A driverless forklift's welded frame needs a cross wall behind its steered drive wheel, to join the floor plate to the plate that carries the drive.

- Heights are from the ground; lengths run rearward from the steering axis.
- The floor plate, 15 mm thick, has its top at 55 mm. The drive plate's underside is at 285 mm, and its rear edge at 210 mm.
- The frame's sides have inner faces 792 mm apart and end at a height of 184 mm.
- Above that stands a separate body, lowered in later, with inner faces also 792 mm apart. The wall must not touch it.
- Keep clear of a 175 mm radius round the steering axis.
- The drive wheel pushes up with 11.6 kN, shared with the frame's sides.
- Indoor use; 120 a year.

The wall closes a 230 mm gap between two plates, so it is one flat piece, laser-cut from S235 and welded in. It stands 185 to 200 mm behind the steering axis, which leaves 10 mm to the wheel's space and 10 mm of drive plate behind it for a weld.

Strength does not set the thickness. If the wall took the whole 11.6 kN, its narrow part, 742 x 15 mm, would see about 1 MPa. I use 15 mm because the floor plate is cut from the same sheet.

The outline follows its neighbours. It is 792 mm wide up to a height of 174 mm, where it meets the frame's sides. Then both edges slope in at 45° to 742 mm, so the body can come down past it with 10 mm of room at the sides' top edge and 25 mm higher up.

CAD program (OpenSCAD, mm):

```openscad
// Nose wall, drawn flat: x runs across the frame, y is the height from the ground, and z runs forward from the rear face, 200 mm behind the steering axis.

$fn = 96;

HALF = 406;
WALL = 10;
INNER = HALF - WALL;
GROUND = 40;
SILL = 184;
SKIRT_TOP = 310;
FLOOR_T = 15;
FLOOR_TOP = GROUND + FLOOR_T;
PLATE = 25;  // the drive plate's thickness

top = SKIRT_TOP - PLATE;
right = [
    [INNER, FLOOR_TOP],
    [INNER, SILL - 10],
    [INNER - 25, SILL + 15],
    [INNER - 25, top]
];
left = [for (i = [len(right) - 1 : -1 : 0]) [-right[i].x, right[i].y]];

module wall() {
    linear_extrude(FLOOR_T)
        polygon(concat(right, left));
}

wall();
```
